This single-use laboratory plate keeps 96 samples of 1.0 mL apart in V-bottomed wells; 500,000 are needed a year, cheaply. From the centre of its underside, the foot is 127.76 x 85.48 mm (±0.25, corners R1.6 to 4.8) to drop into a nest, with a flange 2.41 mm high standing out at least 1.27 mm; the wells lie 12 x 8 on a 9 mm pitch, A1 at x -49.5, y +31.5, and corner H1 must be recognisable by touch. A mat's plugs enter each well by 4 mm above the full 1.0 mL, a hot platen presses film on the well mouths with 1,470 N, identical plates stack with 0.1 mm film between them and at most 0.5 mm of slide along the length or the width, and full plates are spun at 4,000 x g on a flat floor, stored at -80 °C and autoclaved at 121 °C, all within 37 mm of height and 80 g.

Capacity in a 9 mm cell comes first. A 7.2 mm bore, 31.1 mm deep with a 110 degree cone, leaves about 1,003 µL under a 4 mm plug; 7.0 mm would leave about 949. A full 1.0 mL freezes to about 1,090 µL, 87 more than the plug leaves, and would push the mat up. Full plates must therefore be frozen under film, which leaves about 1,165 µL.

Medical polypropylene stands the autoclave, and one injection shot suits the volume. The mould pulls straight, so wells, ribs, skirt and foot have draft, only 0.25 degrees in the bores to save capacity.

Each well ends in its own rim, 0.4 mm above the deck, so the platen's 15.3 N a well falls on a 0.43 mm land. The 1.2 mm deck could not carry that alone, so ribs about 25 mm deep tie the 0.6 mm tubes to the skirt on every row and column. The skirt thickens to 1.5 mm at the flange for spinning, which still needs a test.

A 0.7 mm recess under the foot fits over the deck below with 0.19 mm of play a side and holds the well tips 0.2 mm above its rims. The corner at H1 is cut away.

The model, in CadQuery:

```python
"""Plate."""

from math import cos, pi, radians, sin, sqrt, tan
import cadquery as cq

HEIGHT = 33.0  # over the rims
WALL = 1.2  # deck and cut corner
EDGE_R = 0.2
LENGTH, WIDTH, FOOT_R = 127.76, 85.48, 3.0
FLANGE_H, FLANGE_R, ROOT_R = 2.41, 0.3, 0.5
RECESS_H, RECESS_R, STACK_PLAY = 0.7, 1.0, 0.2  # takes the deck of a like plate; shallow, to leave a thick neck
SKIRT_L, SKIRT_W, SKIRT_R, INSIDE_R = 124.2, 81.8, 1.5, 0.5
ROOT_WALL, DRAFT, INSIDE_DRAFT = 1.5, 1.0, 0.5  # the skirt spreads out over the foot and thickens toward it
NOTCH, LEDGE_Z = 6.3, 20.5
RELIEF_L, RELIEF_H, RELIEF_DEPTH = 59.0, 3.0, 0.15  # in each end wall, open to the deck
COLUMNS, ROWS, PITCH = 12, 8, 9.0
MOUTH_D, WELL_WALL, WELL_DRAFT = 7.2, 0.6, 0.25  # polished pins and pockets
RIM_D, RIM_H, RIM_DRAFT = 8.5, 0.4, 3.0
RIM_BREAK, LEAD_IN = 0.1, 0.5
FILM_ROOM = 0.2  # in a stack, between the rims below and the tips above
TIP_R, CONE = 1.5, 110.0  # tip and included angle of the V bottom
RIB_T, RIB_Z, RIB_DRAFT = 0.8, 6.0, 0.3  # thickness at the lower edge; no radii at the roots
SPUR_TOP, SPUR_FOOT = 1.9, 0.7  # out from the skirt
SPUR_COLUMNS, SPUR_ROWS = (2, 5, 8, 11), (3, 6)
MARK_DEPTH = 0.1
EJECTOR_D, EJECTOR_X, EJECTOR_Y = 2.8, 56.5, 38.3
PANEL_L, PANEL_W, PANEL_X = 17.0, 3.2, 58.8
DECK_Z = HEIGHT - RIM_H
TIP_Z = RECESS_H + RIM_H + FILM_ROOM
LEAN = (DECK_Z - FLANGE_H) * tan(radians(DRAFT))
DECK_L, DECK_W = SKIRT_L - 2 * LEAN, SKIRT_W - 2 * LEAN
COLUMN_X = [(i - (COLUMNS - 1) / 2) * PITCH for i in range(COLUMNS)]
ROW_Y = [((ROWS - 1) / 2 - i) * PITCH for i in range(ROWS)]


def rounded_block(length, width, radius, height, draft, base_z=0):
    """A drafted block with rounded corners, sized at its base."""
    outline = cq.Sketch().rect(length, width).vertices().fillet(radius)
    return cq.Workplane("XY", origin=(0, 0, base_z)).placeSketch(outline).extrude(height, taper=draft)


def at_wells(part):
    """A copy of the part at every well."""
    shape = part.val()
    return cq.Workplane("XY").rarray(PITCH, PITCH, COLUMNS, ROWS).eachpoint(lambda loc: shape.moved(loc))


def well_body(inset):
    """One well as a solid: its outside at inset 0, its bore at one wall's inset."""
    half, slope = radians(CONE / 2), tan(radians(WELL_DRAFT))
    top_r = MOUTH_D / 2 + WELL_WALL - inset
    tip_r, center_z = TIP_R - inset, TIP_Z + TIP_R
    apex_z = center_z - tip_r / sin(half)
    shoulder_r = (top_r - (HEIGHT - apex_z) * slope) / (1 - slope / tan(half))
    shoulder_z = apex_z + shoulder_r / tan(half)
    middle = (half + pi / 2) / 2
    return (
        cq.Workplane("XZ")
        .moveTo(0, center_z - tip_r)
        .threePointArc(
            (tip_r * cos(middle), center_z - tip_r * sin(middle)),
            (tip_r * cos(half), center_z - tip_r * sin(half)),
        )
        .lineTo(shoulder_r, shoulder_z)
        .lineTo(top_r, HEIGHT)
        .lineTo(0, HEIGHT)
        .close()
        .revolve(360, (0, 0, 0), (0, 1, 0))
    )


def block(inside):
    """The skirted body with its cut corner, or the hollow inside it."""
    base_z, root, corner_r, draft = (RECESS_H, ROOT_WALL, INSIDE_R, INSIDE_DRAFT) if inside else (FLANGE_H, 0, SKIRT_R, DRAFT)
    inset = WALL if inside else 0
    body = rounded_block(
        SKIRT_L - 2 * root, SKIRT_W - 2 * root, corner_r, DECK_Z - inset - base_z, draft, base_z
    )
    corner = (
        cq.Workplane("YX", origin=(-SKIRT_L / 2, -SKIRT_W / 2, HEIGHT - inset))
        .polygon(4, 2 * (NOTCH + inset * sqrt(2)))
        .extrude(HEIGHT - LEDGE_Z, taper=DRAFT)
    )
    return body.cut(corner)


def rib(span, spurs):
    """A drafted rib along y, from skirt to skirt, with or without a spur at each end."""
    low_t, top_t = (RIB_T + 2 * (z - RIB_Z) * tan(radians(RIB_DRAFT)) for z in (RECESS_H, DECK_Z))
    inside = span / 2 - ROOT_WALL
    web = (
        cq.Workplane("XZ")
        .polyline([(-low_t / 2, RECESS_H), (low_t / 2, RECESS_H), (top_t / 2, DECK_Z), (-top_t / 2, DECK_Z)])
        .close()
        .extrude(span / 2, both=True)
    )
    foot, top = (inside - SPUR_FOOT, inside - SPUR_TOP) if spurs else (span, span)
    opening = (
        cq.Workplane("YZ")
        .polyline([(-foot, RECESS_H), (foot, RECESS_H), (top, RIB_Z), (-top, RIB_Z)])
        .close()
        .extrude(top_t, both=True)
    )
    return web.cut(opening)


def underside():
    """The hollow under the deck: between tubes, ribs and skirt, and the stacking recess."""
    room = block(inside=True)
    for n, x in enumerate(COLUMN_X, 1):
        room = room.cut(rib(SKIRT_W, n in SPUR_COLUMNS).translate((x, 0, 0)))
    for n, y in enumerate(ROW_Y, 1):
        room = room.cut(rib(SKIRT_L, n in SPUR_ROWS).rotate((0, 0, 0), (0, 0, 1), 90).translate((0, y, 0)))
    recess = (
        rounded_block(DECK_L + 2 * STACK_PLAY, DECK_W + 2 * STACK_PLAY, RECESS_R, RECESS_H, DRAFT)
        .faces(">Z")
        .edges()
        .fillet(EDGE_R)
    )
    return room.union(recess).cut(at_wells(well_body(0)))


def rim():
    """The sealing rim of one well, before it is bored."""
    top_r = RIM_D / 2 - RIM_H * tan(radians(RIM_DRAFT))
    return (
        cq.Workplane("XZ", origin=(0, 0, DECK_Z))
        .polyline([(0, 0), (RIM_D / 2, 0), (top_r, RIM_H), (0, RIM_H)])
        .close()
        .revolve(360, (0, 0, 0), (0, 1, 0))
        .faces(">Z")
        .edges()
        .chamfer(RIM_BREAK)
    )


def bore():
    """The inside of one well, with a lead-in at its mouth."""
    lead_in = cq.Solid.makeCone(
        MOUTH_D / 2 - LEAD_IN * tan(radians(WELL_DRAFT)),
        MOUTH_D / 2 + RIM_BREAK,
        LEAD_IN,
        pnt=cq.Vector(0, 0, HEIGHT - LEAD_IN),
    )
    return well_body(WELL_WALL).union(cq.Workplane(obj=lead_in))


# Foot flange and skirt
plate = (
    rounded_block(LENGTH, WIDTH, FOOT_R, FLANGE_H, DRAFT)
    .faces(">Z")
    .edges()
    .fillet(FLANGE_R)
    .union(block(inside=False))
)
skirt_root = cq.selectors.BoxSelector(
    (-SKIRT_L / 2 - 0.1, -SKIRT_W / 2 - 0.1, FLANGE_H - 0.1),
    (SKIRT_L / 2 + 0.1, SKIRT_W / 2 + 0.1, FLANGE_H + 0.1),
    boundingbox=True,
)
plate = plate.edges(skirt_root).fillet(ROOT_R)
plate = plate.faces(">Z").edges().fillet(EDGE_R)

# Reliefs in the end walls
relief_x = (DECK_L + WALL) / 2 - RELIEF_DEPTH
reliefs = (
    cq.Workplane("YX", origin=(0, 0, DECK_Z))
    .pushPoints([(0, -relief_x), (0, relief_x)])
    .rect(RELIEF_L, WALL)
    .extrude(RELIEF_H, taper=DRAFT)
)
plate = plate.cut(reliefs)

# Ejector seats and marking panel
marks = (
    cq.Workplane("XY", origin=(0, 0, DECK_Z))
    .rarray(2 * PITCH, 2 * EJECTOR_Y, COLUMNS // 2, 2)
    .circle(EJECTOR_D / 2)
    .rarray(2 * EJECTOR_X, 4 * PITCH, 2, 2)
    .circle(EJECTOR_D / 2)
    .pushPoints([(PANEL_X, 0)])
    .rect(PANEL_W, PANEL_L)
    .extrude(-MARK_DEPTH)
)
plate = plate.cut(marks)

# Hollow, rims and bores
plate = plate.cut(underside()).union(at_wells(rim())).cut(at_wells(bore()))

result = plate
```
